A pool robot's dome needs a bumper round its foot, and the same piece passes the lifting load from the dome to the latches. Heights are from the pool floor; x is along and y across, from the middle.

- It must touch a pool wall first: rollers reach x = ±164.
- Dome: 324 x 272 at height 61, sides leaning in 3°. Its flange, 2.5 thick, has its top at 63.5 and eight screw holes at (±86, ±149) and (±140, ±126), for 2.9 mm screws from below.
- Wheel hoods of the tray: radius 45.5 about x = 0, height 40, passing through each side.
- Latches, one a side, hinge at y = ±163.7. Each has two lugs, 10 wide at x = ±13.5, that press down at height 92.2 within 2 mm of the hinge plane, and a snap tongue between them.
- Each latch also has two heels behind its hinge. When it opens, they stop under two shelves of the tray, which pass through the foot of the band's side out to x = ±69.5 and up to height 48.75.
- 50 N upward at each latch.
- Chlorinated water, sun and knocks. Yearly need: 100,000.

The band has to meet the wall first, so its ends stand at x = ±171, 7 mm beyond the rollers. It is one closed ring, moulded in ASA with a 2.5 mm wall, which avoids joints at the corners that take the knocks.

Over each wheel it rises in an arch of 64 mm radius, high enough to carry the latch's sill at 92.2. The opening below has a radius of 47 mm and clears the hood by 1.5.

The lugs press in the hinge plane, about 5 mm outside the arch's face. Two ledges therefore reach out to it. Each is 9 mm wide and grows from 1.3 mm at the tip to 3 at the root; 25 N at the tip gives less than 10 MPa anywhere along it. A window of 40 × 4.6 mm lets lugs and tongue through. Slides in the mould form windows and ledges.

Eight bosses stand on the dome's flange, so lifting presses them together and doesn't pull on the screws.

The model, in CadQuery:

```python
"""Rim band."""

import math
import cadquery as cq

WALL = 2.5
FINE_DRAFT = 0.5  # ribs, bosses and bores
BOSS_D = 6.5
PILOT_D = 2.35
BAND_PLAN = (171, 160, 600, 1500, 75)
DOME_PLAN = (162, 136, 700, 1200, 58)
TRAY_TOP = 58
AXLE_Z = 40
FILTER_TOP = TRAY_TOP + 3
BAND_BOTTOM, BAND_TOP, BAND_DRAFT, BAND_EDGE_R = 44, 78, 1.5, 4
ARCH_R, ARCH_BLEND, ARCH_OPENING_R = 64, 20, 47
BAND_SCREWS = [(sx * x, sy * y) for x, y in ((86, 149), (140, 126)) for sx in (-1, 1) for sy in (-1, 1)]
SILL_Z, SILL_WINDOW = 92.2, (40, 4.6)
LATCH_Y = 163.7
LATCH_Z = 43
LATCH_OPENS = 27
LATCH_DROP = 4.5
LUG_X, LUG_WIDTH = 13.5, 10  # a latch's two lugs, and the ledges of the band that they bear on
HEEL_X, HEEL = 65, (8, 9, 3)  # a latch's two heels: width, reach behind the hinge, thickness
STOP_Z = LATCH_Z + HEEL[1] * math.sin(math.radians(LATCH_OPENS)) - (LATCH_DROP - HEEL[2]) * math.cos(math.radians(LATCH_OPENS))
STOP, STOP_END = (8, 3), HEEL_X + HEEL[0] / 2 + 0.5  # the tray's shelves that the heels meet: depth and thickness
STOP_NOTCH = (STOP_END + 2, STOP_Z + STOP[1] + 2)  # half width and top of the band's notch for them
DOME_FOOT, DOME_DRAFT = FILTER_TOP, 3


def level(z):
    return cq.Workplane("XY", origin=(0, 0, z))


def flank(y):
    """The upright plane y from the middle on the -y side; it looks outward."""
    return cq.Workplane("XZ", origin=(0, -y, 0))


def oval(plane, sizes, inset=0):
    """A rounded rectangle with bowed ends and sides: eight tangent arcs."""
    a, b, r_end, r_side, r_corner = (size - inset for size in sizes)
    end, side = cq.Vector(a - r_end, 0), cq.Vector(0, b - r_side)
    span, reach_end, reach_side = (side - end).Length, r_end - r_corner, r_side - r_corner
    along = (reach_end ** 2 - reach_side ** 2 + span ** 2) / (2 * span)
    way = (side - end).normalized()
    corner = end + way * along + cq.Vector(-way.y, way.x) * math.sqrt(reach_end ** 2 - along ** 2)
    p, q = end + (corner - end).normalized() * r_end, side + (corner - side).normalized() * r_side
    m = corner + ((p + q) * 0.5 - corner).normalized() * r_corner
    return (
        plane.moveTo(p.x, -p.y)
        .threePointArc((a, 0), (p.x, p.y))
        .threePointArc((m.x, m.y), (q.x, q.y))
        .threePointArc((0, b), (-q.x, q.y))
        .threePointArc((-m.x, m.y), (-p.x, p.y))
        .threePointArc((-a, 0), (-p.x, -p.y))
        .threePointArc((-m.x, -m.y), (-q.x, -q.y))
        .threePointArc((0, -b), (q.x, -q.y))
        .threePointArc((m.x, -m.y), (p.x, -p.y))
        .close()
    )


def slope(angle):
    return math.tan(math.radians(angle))


def band_body(depth=0.0):
    """The rim band with its two arches, as a solid, depth under its outer surface."""
    top, arch_r, blend_r = BAND_TOP - depth, ARCH_R - depth, ARCH_BLEND + depth
    # centre of the blend between arch and top, from the axle, and where the blend meets the arch
    rise = top + blend_r - AXLE_Z
    blend_x = math.sqrt((arch_r + blend_r) ** 2 - rise ** 2)
    share = arch_r / (arch_r + blend_r)
    meet_x, meet_z = blend_x * share, AXLE_Z + rise * share
    side = (
        flank(-200)
        .moveTo(-200, 0)
        .lineTo(200, 0)
        .lineTo(200, top)
        .lineTo(blend_x, top)
        .tangentArcPoint((meet_x, meet_z), relative=False)
        .threePointArc((0, AXLE_Z + arch_r), (-meet_x, meet_z))
        .tangentArcPoint((-blend_x, top), relative=False)
        .lineTo(-200, top)
        .close()
        .extrude(400)
    )
    return (
        oval(level(BAND_BOTTOM - depth), BAND_PLAN, depth * (1 - slope(BAND_DRAFT)))
        .extrude(70, taper=BAND_DRAFT)
        .intersect(side)
        .edges("not |Y")
        .filter(lambda e: min(e.startPoint().z, e.endPoint().z) > top - 0.1)
        .fillet(BAND_EDGE_R - depth)
    )


def sill_ledges():
    """Two ledges that carry the -y sill out to the latch's hinge plane, so that the tray's weight can't swing the latch open."""
    root = BAND_PLAN[1] - WALL
    slant_z = SILL_Z - 1.3
    below = (
        cq.Workplane("YZ", origin=(-30, 0, 0))
        .polyline([(-LATCH_Y - 3, slant_z + 1), (-LATCH_Y - 3, slant_z - 3), (-LATCH_Y + 9, slant_z - 3)])
        .close()
        .extrude(60)
    )
    return (
        flank(root)
        .pushPoints([(s * LUG_X, SILL_Z - 1.5) for s in (-1, 1)])
        .rect(LUG_WIDTH - 1, 3)
        .extrude(LATCH_Y - root, taper=FINE_DRAFT)
        .cut(below)
    )


def make_rim_band():
    band = band_body().cut(band_body(WALL))
    band = band.cut(oval(level(DOME_FOOT), DOME_PLAN, -0.3).extrude(60, taper=DOME_DRAFT))
    # openings over the wheels, and the windows that the latches reach through
    band = band.cut(flank(-200).center(0, AXLE_Z).circle(ARCH_OPENING_R).extrude(400))
    # notches for the latches' heels and their stops
    foot, notch_top = STOP_NOTCH[0] + 0.5, STOP_NOTCH[1]
    head = foot - 10 / slope(87)
    notch = (
        flank(-200)
        .polyline([(-foot, notch_top - 10), (foot, notch_top - 10), (head, notch_top), (-head, notch_top)])
        .close()
        .extrude(400)
    )
    band = band.cut(notch)
    ledges = sill_ledges()
    window = flank(BAND_PLAN[1] - 5).center(0, SILL_Z + SILL_WINDOW[1] / 2).rect(*SILL_WINDOW).extrude(10)
    for turn in (0, 180):
        band = band.union(ledges.rotate((0, 0, 0), (0, 0, 1), turn))
        band = band.cut(window.rotate((0, 0, 0), (0, 0, 1), turn))
    # bosses for the screws that hold it on the dome's flange
    boss_top = BAND_TOP - WALL + 0.5
    bosses = (
        cq.Workplane(cq.Plane((0, 0, boss_top), (1, 0, 0), (0, 0, -1)))
        .pushPoints(BAND_SCREWS)
        .circle(BOSS_D / 2)
        .extrude(boss_top - DOME_FOOT - WALL, taper=FINE_DRAFT)
    )
    pilots = level(DOME_FOOT + WALL).pushPoints(BAND_SCREWS).circle(PILOT_D / 2).extrude(12, taper=FINE_DRAFT)
    return band.union(bosses).cut(pilots)


result = make_rim_band()
```
